Design the catch that a lid latch pulls against. Measure from the inner face of the hull's steel side wall, and down from the deck's top.

- The latch's axis stands 131 mm in from the wall. Its pawl is 20 mm wide and turns to point at the wall, ending 83 mm from it.
- The pawl pulls upward on the catch. Its height can be set anywhere from 45 to 55 mm below the deck.
- A rail on the wall ends 40.5 mm below the deck; stay under it.
- A battery is hoisted past, 27 mm ahead of the latch's axis.
- Squeezing the lid's seal loads each catch with about 500 N.

The space is dry but dusty. Each robot has two, so plan for 200 a year.

This is a short cantilever from the wall. The pawl ends 83 mm out, so I make the keeper 101 mm long for 18 mm of overlap. A width of 30 mm covers the 20 mm pawl and leaves 12 mm to the battery's path.

Thickness follows from bending. With 500 N at the very end, the root carries 50,500 N·mm. At 8 mm the section is 30 × 8² / 6 = 320 mm³ and the stress 158 MPa, within S235's 235 MPa. A 6 mm plate would see 281 MPa and bend.

Directly under the rail, the 8 mm plate puts its lower face 48.5 mm below the deck, inside the pawl's range. The piece is laser-cut flat and welded to the wall. Its two free corners are rounded by 5 mm, so that they don't catch a hand. It is powder coated with the hull.

CAD program (CadQuery, mm):

```python
"""Latch keeper. y is measured from the middle of the hull, so the wall's inner face is at y = 399. The latch's axis is at x = 0, and the lower face, on which the pawl pulls, at z = 0; z is up."""

import cadquery as cq

HULL_Y = 405
WALL_T = 6
INNER_Y = HULL_Y - WALL_T
KEEPER_Y = 298
KEEPER_W = 30
KEEPER_T = 8


result = (
    cq.Workplane("XY", origin=(0, KEEPER_Y, 0))
    .box(KEEPER_W, INNER_Y - KEEPER_Y, KEEPER_T, centered=(True, False, False))
    .edges("|Z and <Y")
    .fillet(5)
)
```
